A push rod bends the knee of a powered leg brace; this is its middle piece. The two pins of the rod lie 357 mm apart. An eye sits on each pin, with a shoulder 21 mm from the pin's centre and a tongue 11.6 × 11.4 mm pointing inward. M4 cross bolts hold the upper tongue at 29 and 48 mm from its pin, and the lower one at 29 and 52 mm from its own. The lower eye can be pulled out to make the rod 403 mm long. The rod passes through a 30 mm wide slot in a cover. Its worst load is 4.8 kN of push, with a patient's full weight on one heel. 600 pieces a year.

Pinned at both ends, the rod is loaded along its axis, so buckling is the first check. A 15 mm square tube with 1.5 mm walls and rounded corners has 2350 mm⁴ and 78.3 mm². At 403 mm its elastic buckling load is about 30 kN, and the steel yields at 78.3 × 235 = 18.4 kN. The two lie so close that the rod buckles below both, by Johnson's formula at 18.4 × (1 − 18.4 / (4 × 30)) = 15.6 kN, about three times the load.

The next check is the bolts. Two M4 bolts bear on two walls each: 4800 / (4 × 1.5 × 4) = 200 MPa. That is just inside what S235 takes, so the wall shouldn't be thinner. Across a bolt hole the tube itself sees only 4800 / 64.8 = 74 MPa, and a stronger steel would gain little.

The 12 mm inside takes both tongues with slight play. The tube is sawn to 314 mm, which leaves 0.5 mm at each shoulder, and four 4.5 mm holes are drilled in a jig.

The part in FreeCAD (millimetres):

```python
"""Rod tube. Origin on the upper pin's axis; z runs down the rod to the lower pin."""

import FreeCAD as App
import Part
from FreeCAD import Vector

CLEAR = {3: 3.4, 4: 4.5, 5: 5.5, 6: 6.6, 8: 9}  # clearance holes
ROD = 357
ROD_TUBE = 15
ROD_WALL = 1.5
ROD_CORNER = 1.8
THIGH_PITCH, THIGH_STEPS = 23, 2  # thigh and rod are let out together at their knee ends, to a thigh of 417
ROD_EYE_SHOULDER = 21
ROD_EYE_BOLTS = (29, 48)
LONG_EYE_HOLES = [ROD_EYE_BOLTS[0] + n * THIGH_PITCH for n in range(2 + THIGH_STEPS)]
BUTT = 0.5  # between a tube's end and a shoulder


def bore_at(part, point, way, d, length=60):
    """Cuts a round hole along way, centred on point."""
    return part.cut(Part.makeCylinder(d / 2, length, point - way * (length / 2), way))


def rounded_bar(size, corner, start, end):
    """Square bar along z, with rounded corners."""
    bar = Part.makeBox(size, size, end - start, Vector(-size / 2, -size / 2, start))
    upright = [e for e in bar.Edges if e.BoundBox.ZLength > (end - start) / 2]
    return bar.makeFillet(corner, upright)


def box_tube(size, wall, corner, start, end):
    """Square tube along z."""
    outer = rounded_bar(size, corner, start, end)
    inner = rounded_bar(size - 2 * wall, corner - wall, start, end)
    return outer.cut(inner)


Y = Vector(0, 1, 0)
ROD_TUBE_Z = (ROD_EYE_SHOULDER + BUTT, ROD - ROD_EYE_SHOULDER - BUTT)
ROD_BOLTS = [*ROD_EYE_BOLTS, *(ROD - d for d in LONG_EYE_HOLES[:2])]

tube = box_tube(ROD_TUBE, ROD_WALL, ROD_CORNER, *ROD_TUBE_Z)
for z in ROD_BOLTS:
    tube = bore_at(tube, Vector(0, 0, z), Y, CLEAR[4])

result = tube
Part.show(result)
```
